Sixteen lines run through the hollow base of an industrial robot. They must be held apart and in the same order at both ends of a stretch that twists by half a turn each way.

What to design for:
- Lines: three of 18 mm, three of 11, two of 8, two of 7 and six of 6.
- Their plugs are already fitted and are far larger than the lines.
- Seat: a plain round bore of 88.9 mm, at least 21 mm deep, at each end.
- No screws or clamps in the bore; a fitter pushes the piece in by hand.
- Oil mist and grease are present.
- Two per robot, 800 a year.

A line with its plug on can't be threaded through a hole, so each hole is slit to the rim and the line is laid in from the side. Rubber allows that, and NBR stands the oil. At 800 a year a simple mould pays, and a shape with straight walls leaves it easily.

The disc is 20 mm thick. Twelve power and encoder lines alternate in an outer ring, with their outer edges at radius 33.5 to 37, which leaves at least 8 mm of rim. The four air and signal lines sit at radius 11. Their slits run out through the holes of outer lines, so they go in first. The thinnest wall between two holes is 4.5 mm.

At 90.9 mm the disc is 2 mm larger than its bore. That takes 6.3 mm off the circumference, most of the 7.2 mm that twelve slits of 0.6 mm open, and holds the disc in place.

The part in CadQuery (millimetres):

```python
"""Pipe grommet."""

import cadquery as cq


PIPE_BORE = 88.9
LINES = {
    "J1 power": (18, 28, 180), "J1 encoder": (6, 34, 210), "J2 power": (18, 28, 300), "J2 encoder": (6, 34, 330),
    "J3 power": (18, 28, 120), "J3 encoder": (6, 34, 150),
    "J5 power": (11, 28, 0), "J5 encoder": (6, 34, 30), "J4 power": (11, 28, 240), "J4 encoder": (6, 34, 270), "user 1": (7, 11, 270), "user 2": (7, 11, 180),
    "J6 power": (11, 28, 60), "J6 encoder": (6, 34, 90), "air 1": (8, 11, 0), "air 2": (8, 11, 90),
}
GROMMET = PIPE_BORE + 2
RUBBER = 20
SLIT = 0.6


def make_pipe_grommet():
    grommet = cq.Workplane("XY").circle(GROMMET / 2).extrude(RUBBER)
    for d, radius, angle in LINES.values():
        line = cq.Workplane("XY", origin=(radius, 0, 0)).circle(d / 2).extrude(RUBBER)
        slit = cq.Workplane("XY", origin=(radius, 0, 0)).box(GROMMET, SLIT, RUBBER, centered=(False, True, False))
        grommet = grommet.cut(line.union(slit).rotate((0, 0, 0), (0, 0, 1), angle))
    return grommet


result = make_pipe_grommet()
```
